We need a lid over the drive, batteries and upper tracks of a stair climber that works in rain. Measure x from the drive axis toward the upstairs end, y from the middle, z from the ground.

It fixes to side walls with outer faces at y ±158, at M5 threads at x 90, 313 and 515, z 66. Frame walls at y ±90 reach z 139 and can support it. The tracks reach z 120 out to y ±149. Rollers 74 mm across turn at (549, 143).

The motor, 100 mm across with its axis at z 105, runs from x 60 to 185 and stands higher than the lid. So do the reducer's flange, also 100 mm across, from x 50, and the brake, 76 mm across, to x 217. A separate hood, x 44 to 226 and 94 wide, will be welded on over them. A hand-winding shaft at x 243 needs a 22 mm access hole, which a push-in cap shuts against rain. Two clips on the right flank, at plus y, need 5 mm holes at (134, 110) and (187, 92). The reducer's top, at z 125, reaches forward to x −32. Crews take the lid off for each battery change, and lift the machine into a car by hand.

Since crews lift this lid off for batteries and the whole machine is carried, I make it of 1.5 mm aluminium 5052-H32, at about a third of steel's weight. It is laser-cut and folded, and powder-coated once the hood is welded on.

The top lies flat at z 141, so its underside is 0.5 mm above the frame walls, and they carry it if someone leans on it. Sloping shoulders run from y ±138 down to the flanks, clear of the tracks' lugs. The flanks hang to z 59 and take the six screws.

The top ends at x 505, 7 mm short of the rollers, while the flanks step round them and run on to x 546. At the front a 190 mm wide tongue folds down over the reducer.

The motor's opening is 176 × 82 mm. The motor is about 72 mm wide at that height, which leaves 5 mm a side and a rim under the hood.

The model, in build123d:

```python
"""Cover."""

import math
from functools import cache
from build123d import *

CLEAR = {3: 3.4, 4: 4.5, 5: 5.5, 6: 6.6, 8: 9, 10: 11}  # ISO 273 medium
PIVOT = (549, 143)
PLATE_T = 3
SIDE_Y = 155
SIDE_OUT = SIDE_Y + PLATE_T
COVER_T, COVER_TOP, COVER_HEM, COVER_X = 1.5, 141, 59, (9, 505)
COVER_CREASE, COVER_SHOULDER, COVER_SWEEP = 138, 126, 62
COVER_SCREWS, COVER_SCREW_Z = (90, 313, 515), 66
TONGUE_W, TONGUE_X, TONGUE_DROP = 190, -21, 21
HOOD_X = (44, 226)
HOOD_BASE = 94
SEAL_T = 3
MOTOR_X = 60
MOTOR_L = 125
BRAKE_L = 32
WINDER = 40
WINDER_PLATE_T = 6
TAIL_L = BRAKE_L + WINDER_PLATE_T + WINDER / 2
WINDER_X, CRANK_CAP_HOLE = MOTOR_X + MOTOR_L + TAIL_L, 22
CRANK_THROW = 100
CRANK_SHAFT = 45
CRANK_SEAT = 10
CRANK_AT = (120, 96)
CRANK_TILT = 45
CRANK_CLIP_HOLE = 5
CRANK_CLIPS = [((2 * CRANK_SEAT, 0), 0), ((CRANK_SHAFT, -CRANK_THROW / 2), 90)]  # on the crank: place and heading


def normals(corners):
    """For a band drawn anticlockwise round circles (x, y, r), the outward direction of each straight run. A negative r is a hollow."""
    return [math.atan2(b[1] - a[1], b[0] - a[0]) - math.acos((a[2] - b[2]) / math.dist(a[:2], b[:2])) for a, b in zip(corners, corners[1:] + corners[:1])]


def turn(before, after, r):
    return (after - before) % math.tau if r > 0 else -((before - after) % math.tau)


def outline(*corners):
    """The face inside straight runs and arcs round the given circles; a corner with no radius is sharp."""
    corners = [(*c, 0)[:3] for c in corners]
    ways = normals(corners)
    on = lambda c, a: (c[0] + c[2] * math.cos(a), c[1] + c[2] * math.sin(a))
    with BuildSketch() as face:
        with BuildLine():
            for k, c in enumerate(corners):
                if c[2]:
                    ThreePointArc(on(c, ways[k - 1]), on(c, ways[k - 1] + turn(ways[k - 1], ways[k], c[2]) / 2), on(c, ways[k]))
                Line(on(c, ways[k]), on(corners[(k + 1) % len(corners)], ways[k]))
        make_face()
    return face.sketch


def folded(points, t, r):
    """The section of a bent sheet: its outer side follows the points, the metal lies to their left, and the bends have the inside radius r."""
    points = [Vector(*p) for p in points]
    runs = [(b - a).normalized() for a, b in zip(points, points[1:])]
    lefts = [Vector(-d.Y, d.X) for d in runs]
    there, back = [], []
    for k in range(1, len(points) - 1):
        reach = r + t if runs[k - 1].cross(runs[k]).Z > 0 else -r
        centre = points[k] + (lefts[k - 1] + lefts[k]) * (reach / (1 + lefts[k - 1].dot(lefts[k])))
        there.append((centre.X, centre.Y, reach))
        back.insert(0, (centre.X, centre.Y, t - reach))
    ends = [(p.X, p.Y) for p in (points[0], points[-1], points[-1] + lefts[-1] * t, points[0] + lefts[0] * t)]
    return outline(ends[0], *there, ends[1], ends[2], *back, ends[3])


@cache
def make_cover():
    side, (front, rear) = SIDE_OUT + COVER_T, COVER_X
    with BuildPart() as cover:
        with BuildSketch(Plane.YZ.offset(front)):
            add(folded([(side, COVER_HEM), (side, COVER_SHOULDER), (COVER_CREASE, COVER_TOP), (-COVER_CREASE, COVER_TOP), (-side, COVER_SHOULDER), (-side, COVER_HEM)], COVER_T, 2))
        extrude(amount=PIVOT[0])
        with BuildSketch(Plane.XZ):  # the sides sweep back from the drive wheels, and step round the rollers
            add(outline((front, COVER_TOP + 1), (front + COVER_SWEEP, COVER_HEM + COVER_SWEEP, COVER_SWEEP), (537, COVER_HEM + 9, 9), (535, 103, 11), (rear + 8, 122, -8), (rear, COVER_TOP + 1)))
        extrude(amount=side + 1, both=True, mode=Mode.INTERSECT)
        with BuildSketch(Plane.XZ):  # the tongue over the reducer
            add(folded([(front, COVER_TOP), (TONGUE_X, COVER_TOP), (TONGUE_X - TONGUE_DROP, COVER_TOP - TONGUE_DROP)], COVER_T, 2))
        extrude(amount=TONGUE_W / 2, both=True)
        with BuildSketch(Plane.XY.offset(COVER_TOP)):  # the motor stands through it
            with Locations((sum(HOOD_X) / 2, 0)):
                RectangleRounded(HOOD_X[1] - HOOD_X[0] - 2 * SEAL_T, HOOD_BASE - 12, 5)
        extrude(amount=-COVER_T, mode=Mode.SUBTRACT)
        with Locations(*[Plane.XZ * Pos(x, COVER_SCREW_Z) for x in COVER_SCREWS]):
            Hole(CLEAR[5] / 2)
        with Locations((WINDER_X, 0, COVER_TOP)):  # over the winder's hexagon
            Hole(CRANK_CAP_HOLE / 2, 2 * COVER_T)
        with Locations(*[Plane.XZ.offset(-side) * Pos(*CRANK_AT) * Rot(0, 0, CRANK_TILT) * Pos(*place) for place, _ in CRANK_CLIPS]):
            Hole(CRANK_CLIP_HOLE / 2, 2 * COVER_T)
    return cover.part


result = make_cover()
```
